Six unit doors on each switchboard need a stay that stops them at 90° and comes off without tools. Positions are from the section's left side and the frame's front; minus is in front.

The door hinges at (17, −15). A lug on its back, 3 mm thick with a 6.5 mm hole, stands at (187, −10) with the door shut and at (22, −185) with it open. The lug's top is 16 mm above a fixed deck of 1.5 or 2 mm sheet.

The deck has a slot 6.5 mm wide, 30 mm behind the front. Its left end, rounded about 272.4 mm, is the stop. With the door shut the stay stands at 514.6 mm, where the slot widens to 11 mm.

Somebody will push the open door further, with 100 N at its free edge, 579 mm from the hinge. The stay's line passes 132 mm from the hinge, so it pulls with 100 × 579 / 132 = 440 N. 1,200 a year.

A bent rod does this with one piece: one leg hangs in the lug, the other slides in the slot. The legs are 330 mm apart, the distance from the lug to the slot's end with the door at 90°. Both point down, so gravity keeps them in and a lift frees the lug's end.

The sliding leg has a head of 10 mm. It drops through the 11 mm opening and cannot leave the 6.5 mm slot. The other leg is plain and ends 2.3 mm above the deck, so it never drags. The rod between them slopes, as the lug stands higher than the deck.

The rod is 6 mm C45 steel, headed, bent to a 9 mm radius on its centre line and zinc-plated. Its pull acts about 9.3 mm above the middle of the lug, so the leg bends with 440 × 9.3 = 4,090 N·mm. On 21.2 mm³ that is 193 N/mm², with 16 N/mm² of direct pull on top. A 5 mm rod would see some 355 N/mm² in all, about the yield point of normalised C45.

The model, in CadQuery:

```python
"""Door stay. A rod that hangs in a door's lug and slides in the shelf or sill; it stops the door at 90 degrees, and lifts out."""

from math import atan, cos, sin
import cadquery as cq

STAY_LENGTH = 330  # from the door's lug to the slot
STAY_D = 6
STAY_R = 9
STAY_LEG = 12
STAY_HEAD = (10, 2)
STAY_SINK = 1.7
STAY_LUG_Z = 16


def rod(diameter, z0, z1, x=0, y=0):
    return cq.Workplane("XY", origin=(x, y, z0)).circle(diameter / 2).extrude(z1 - z0)


def stay_path(length):
    """From the tip of the leg in the door's lug to the head under the slot, which lies at z = 0."""
    slope = atan(STAY_LUG_Z / (length - 2 * STAY_R))
    dx, dz = STAY_R * sin(slope), STAY_R * cos(slope)
    hook_z, slider_z = STAY_LUG_Z - STAY_SINK, -STAY_SINK
    return (
        cq.Workplane("XZ")
        .moveTo(0, hook_z - STAY_LEG)
        .lineTo(0, hook_z)
        .tangentArcPoint((STAY_R + dx, hook_z + dz), relative=False)
        .lineTo(length - STAY_R + dx, slider_z + dz)
        .tangentArcPoint((length, slider_z), relative=False)
        .lineTo(length, slider_z - STAY_LEG)
        .wire()
    )


path, tip = stay_path(STAY_LENGTH), -STAY_SINK - STAY_LEG
result = (
    cq.Workplane("XY", origin=(0, 0, STAY_LUG_Z + tip))
    .circle(STAY_D / 2)
    .sweep(path)
    .union(rod(STAY_HEAD[0], tip, tip + STAY_HEAD[1], STAY_LENGTH))
)
```
